- Black ornament in the centre of a toy robot's ankle, on the outer side of each boot.
- The boot is white ABS. A flat face there has a round recess, 11.5 mm across at its floor and 0.8 mm deep, with sides that open by 5°.
- In the centre of the recess a 3.1 mm hole goes through the remaining 1.3 mm of wall. Behind it at least 20 mm is free.
- It must stay in for the life of the toy. Children from three will pick at it, and a loose disc is a choking hazard.
- It carries nothing else. Indoor use; 200,000 a year.

A part that can't be gripped is hard to pull out, so this disc stands only 0.4 mm above the boot, and its edge is bevelled. At 11.4 mm across it leaves fingernails a gap of 0.05 mm at the recess floor.

I make it of ABS, like the boot, because cement then joins the two well. A 3 mm peg centres the disc in the hole and adds bonded area. It is 3 mm long, so it passes right through the wall and ends free inside, with a tapered tip for quick placing.

That free end is also where the moulding is gated. A rough gate mark there touches nothing and is never seen, and the visible face stays clean. The disc is round and needs no aligning, so one pattern does for both boots.

The part in CadQuery (millimetres):

```python
"""Ankle disc."""

import cadquery as cq

ANKLE_DISC_D = 11.4
ANKLE_RECESS = 0.8
ANKLE_PEG = 3  # of the disc

r = ANKLE_DISC_D / 2
result = (
    cq.Workplane("XZ")
    .polyline(
        [
            (0, -ANKLE_PEG),
            (1.2, -ANKLE_PEG),
            (1.5, 0.3 - ANKLE_PEG),
            (1.5, 0),
            (r, 0),
            (r, ANKLE_RECESS),
            (r - 0.3, 1.1),
            (0, 1.2),
        ]
    )
    .close()
    .revolve(360, (0, 0, 0), (0, 1, 0))
)
```
